Each side of a lifting instrument hood has a window opening to be closed with something clear, from inside, against the flat face of a 12 mm aluminium frame. From the hood's front (x = 0) and the bench (z = 0), the opening runs from x = 28 to 497 and z = 150 to 512, with a 262 mm radius at the top front and 8 mm at the other corners. On the same face, a groove's inner edge follows 7.5 mm inside the hood's outline (x = 0, z = 540, radius 290). A bracket foot covers x = 276 to 334 above z = 515, and its body below that, down to z = 494, leaves 4.5 mm free over the face. Other brackets cover x = 496.5 to 528.5 above z = 505, and x = 10 to 35 below z = 127. Eighty a year work in humid air at 15 to 35 °C, under no load but wiping.

Flat 4 mm acrylic passes under the bracket body with 0.5 mm to spare. It must be extruded sheet, which keeps within 5%, or 0.2 mm: cast sheet may be 0.8 mm too thick, and would jam there. Laser cutting gives the whole outline without tooling, and a flat sheet with through-cuts serves either side of the hood.

The pane laps the opening by 19 mm at front, sill and most of the top, and by 20 mm at the rear. This leaves 1.5 mm to the groove and room for screws outside the view. Nine 5.5 mm holes take 4 mm shoulders, so the sheet can slide 0.75 mm any way. Across 533 mm, the widest screw spacing, 20 °C moves it 533 × 0.00007 × 20 = 0.7 mm. Humid air on its inner face swells it by about 0.1%, another 533 × 0.001 = 0.5 mm. The two end holes allow 2 × 0.75 = 1.5 mm between them, which covers both.

Notches clear the bracket foot by 2 mm at its sides and the rear bracket by 1.5 mm. The top edge also steps down 4 mm behind x = 453. The weak spot is the rear notch: it cuts just into the opening's rounded corner and leaves a slit of about 1.5 × 5 mm. So the sheet alone does not quite close the opening, and a smaller notch would not help, since the bracket itself reaches 0.5 mm into the opening. The pane goes in first, and the brackets are screwed on after it. Then a strip of soft closed-cell foam, 3 mm thick, 4 mm wide and 20 mm long, is pressed into the gap round the rear bracket's lower front corner, half of it up the front and half along the underside. Its ends lie on the frame, at least 5 mm past the opening. The gap is 1.5 mm, or 1.5 + 0.75 = 2.25 mm when the sheet has slid away, so the foam stays squeezed by at least a quarter and closes the slit. The strip goes on the hood's parts list, one for each pane. The model still lacks this strip.

CAD program (CadQuery, mm):

```python
"""Side pane."""

import math

import cadquery as cq

HEIGHT = 540
HOOD_R = 290
BORDER = 28
SILL_Z = 150
WINDOW_X = 497
PANE_T = 4
RAIL_T = 10
TOP_RAIL_X = 463
PANE_LAP = 19  # the side panes reach this far past the window
PANE_HOLE = 5.5
ANGLE_SHORT = 25
ANGLE_LENGTH = 32
TOP_ANGLE_X = 512.5
STRUT_HIGH = (288, 503)
LUG_X = (-12, 10)
LUG_Z = (-9, 12, 28)
LUG_TAIL = (46, 8)
PANE_EDGE = 7  # the side panes' screws lie this far from the window
PANE_LINE = BORDER - PANE_EDGE
PANE_SPOTS = [
    *((x, SILL_Z - PANE_EDGE) for x in (110, 265, 420)),
    *((WINDOW_X + PANE_EDGE, z) for z in (205, 330, 455)),
    (420, HEIGHT - PANE_LINE),
    (PANE_LINE, 230),
    (HOOD_R + (HOOD_R - PANE_LINE) * math.cos(math.radians(135)),
     HEIGHT - HOOD_R + (HOOD_R - PANE_LINE) * math.sin(math.radians(135))),
]


def hood_outline(inset, low, back):
    """The hood's side view, inset at the front and on top."""
    return (
        cq.Workplane("XZ")
        .moveTo(inset, low)
        .lineTo(inset, HEIGHT - HOOD_R)
        .tangentArcPoint((HOOD_R, HEIGHT - inset), relative=False)
        .lineTo(back, HEIGHT - inset)
        .lineTo(back, low)
        .close()
    )


def notch(x, z, width, height):
    """A cutter with rounded corners, its low corner at x, z."""
    return (
        cq.Workplane("XZ", origin=(x, 0, z))
        .rect(width, height, centered=False)
        .extrude(PANE_T, both=True)
        .edges("|Y")
        .fillet(1.5)
    )


pane = (
    hood_outline(BORDER - PANE_LAP, SILL_Z - PANE_LAP, WINDOW_X + PANE_LAP + 1)
    .extrude(PANE_T / 2, both=True)
    .edges("|Y")
    .edges("<Z")
    .fillet(3)
)

# round the bracket foot
pane = pane.cut(notch(STRUT_HIGH[0] + LUG_X[0] - 2, STRUT_HIGH[1] + LUG_Z[1] - 1, LUG_TAIL[0] - LUG_X[0] + 4, 30))
# round the rear bracket; a strip of 3 mm foam fills the gap
pane = pane.cut(notch(TOP_ANGLE_X - ANGLE_LENGTH / 2 - 1.5, HEIGHT - RAIL_T - ANGLE_SHORT - 1.5, 40, 50))
# the step in the top edge
pane = pane.cut(notch(TOP_RAIL_X - 10, HEIGHT - RAIL_T - 3, 70, 20))

pane = pane.cut(
    cq.Workplane("XZ")
    .pushPoints(PANE_SPOTS)
    .circle(PANE_HOLE / 2)  # oversize, for the pane to grow
    .extrude(PANE_T, both=True)
)

result = pane
```
